This piece carries one arm of a pressing rotor on the rotor plate. Datum: the plate's front face and the rotor's axis. The arm's centreline is radial, 50 mm in front of the plate. Its flange, 150 x 90 mm, seats 264 mm from the axis, with four M10 screws at ±60 mm across and ±24 mm in depth. Two 8 mm dowels sit at ±52 mm, 36 mm toward the plate.

An air cylinder on the inner side comes as near as 219 mm from the axis. It pushes four 16 mm rods through your piece into the arm, on a 70 mm circle at 45°; they slide 25 mm each way in plastic bushes 22 mm across and 20 mm long.

The plate has M10 threads 242 mm from the axis, at 0, ±45 and ±133 mm, and 8 mm dowels at ±112 mm. The roller at 800 mm may be pushed sideways with 375 N. At the end of the rods' slide the arm takes the cylinder's 2,000 N. Wet; six a year.

Sideways load decides the foot. 375 N at 558 mm from the screw line twists the piece on the plate with 209 N·m. On dowels 224 mm apart that is 934 N each, so I give the block two ears, 304 mm across and 20 mm high, to reach them. One dowel hole is round and the other a slot, so that both fit.

The body is 174 mm wide and 44 mm thick, which leaves the cylinder 1 mm. Three M10 screws run through its full 95 mm depth, and two more hold the ears. Together they hold the 2,000 N x 50 / 22 = 4.5 kN by which the cylinder's load tips the block.

The push rods get 18 mm holes, opened to 22 mm for the bushes at the arm's side. The middle screws pass between them with at least 3.7 mm of metal.

At six a year it is milled from a block of 6061 in four set-ups.

The part in CadQuery (millimetres):

```python
"""End block. The origin is on the arm's centreline at the block's inner face, 220 mm from the rotor's axis; z runs outward along the arm, and the plate's front face lies at y = -50."""

import cadquery as cq

PITCH = {5: 0.8, 6: 1, 8: 1.25, 10: 1.5, 12: 1.75, 16: 2}  # ISO metric coarse
CLEAR = {5: 5.5, 6: 6.6, 8: 9, 10: 11, 12: 13.5, 16: 17.5}  # ISO 273 medium
COUNTERBORE = {8: 15, 10: 18}
LEAD_IN = 0.5
DOWEL_D, DOWEL_PRESS, DOWEL_SLIP = 8, 7.98, 8.05
DOWEL_SLOT_L = 9  # of two close-fitting dowels the second stands in a slot
PLATE_Y = 50
BLOCK_T = 44
BLOCK_W = 174
BLOCK_FRONT = 45
EAR_SPAN = 304
EAR_H = 20
EAR_ROOT = 11
BLOCK_SCREWS, BLOCK_SUNK, EAR_SCREWS, EAR_DOWELS = (-45, 0, 45), 10, (-133, 133), (-112, 112)
CYLINDER_PCD = 70
FLANGE_TAP = 20
FLANGE_SCREWS = [(x, y) for x in (-60, 60) for y in (-24, 24)]
ARM_DOWELS, ARM_DOWEL_DEPTH = [(-52, -36), (52, -36)], 12  # locate the arm's flange
PUSH_WAY = 18
PUSH_BUSH_D = 22
PUSH_BUSH_L = 20
CLAMP_R = 4

outer_face = cq.Workplane("XY", origin=(0, 0, BLOCK_T))
clamp_face = cq.Workplane(cq.Plane(origin=(0, BLOCK_FRONT, BLOCK_T / 2), xDir=(1, 0, 0), normal=(0, 1, 0)))
plate_face = cq.Workplane("XZ", origin=(0, -PLATE_Y, BLOCK_T / 2))

ears = cq.Workplane("XY", origin=(0, -PLATE_Y, 0)).box(EAR_SPAN, EAR_H, BLOCK_T, centered=(True, False, False))

block = (
    cq.Workplane("XY", origin=(0, -PLATE_Y, 0))
    .box(BLOCK_W, PLATE_Y + BLOCK_FRONT, BLOCK_T, centered=(True, False, False))
    .union(ears)
)
ear_roots = cq.selectors.BoxSelector(
    (-BLOCK_W / 2 - 1, EAR_H - PLATE_Y - 1, 0), (BLOCK_W / 2 + 1, EAR_H - PLATE_Y + 1, BLOCK_T)
)
block = block.edges("|Z").edges(ear_roots).fillet(EAR_ROOT)
block = block.edges("|Z").edges(">Y").fillet(CLAMP_R)

# Push ways, with bushes let in from the outer face
block = block.copyWorkplane(outer_face).polarArray(CYLINDER_PCD / 2, 45, 360, 4).hole(PUSH_WAY)
block = (
    block.copyWorkplane(outer_face)
    .polarArray(CYLINDER_PCD / 2, 45, 360, 4)
    .cskHole(PUSH_BUSH_D, PUSH_BUSH_D + 2 * LEAD_IN, 90, PUSH_BUSH_L)
)

# Blind metric threads, drilled three pitches deeper
block = block.copyWorkplane(outer_face).pushPoints(FLANGE_SCREWS).hole(10, FLANGE_TAP)
block = block.copyWorkplane(outer_face).pushPoints(FLANGE_SCREWS).hole(10 - PITCH[10], FLANGE_TAP + 3 * PITCH[10])
block = block.copyWorkplane(outer_face).pushPoints(ARM_DOWELS).hole(DOWEL_PRESS, ARM_DOWEL_DEPTH)

block = (
    block.copyWorkplane(clamp_face)
    .pushPoints([(x, 0) for x in BLOCK_SCREWS])
    .cboreHole(CLEAR[10], COUNTERBORE[10], BLOCK_SUNK, PLATE_Y + BLOCK_FRONT)
)
block = block.copyWorkplane(plate_face).pushPoints([(x, 0) for x in EAR_SCREWS]).hole(CLEAR[10], EAR_H)

# A round hole that locates the piece, and a slot that keeps it from turning
block = block.copyWorkplane(plate_face).pushPoints([(EAR_DOWELS[0], 0)]).hole(DOWEL_D, EAR_H)
block = (
    block.copyWorkplane(plate_face)
    .pushPoints([(EAR_DOWELS[1], 0)])
    .slot2D(DOWEL_SLOT_L, DOWEL_SLIP)
    .cutBlind(-EAR_H)
)

result = block
```
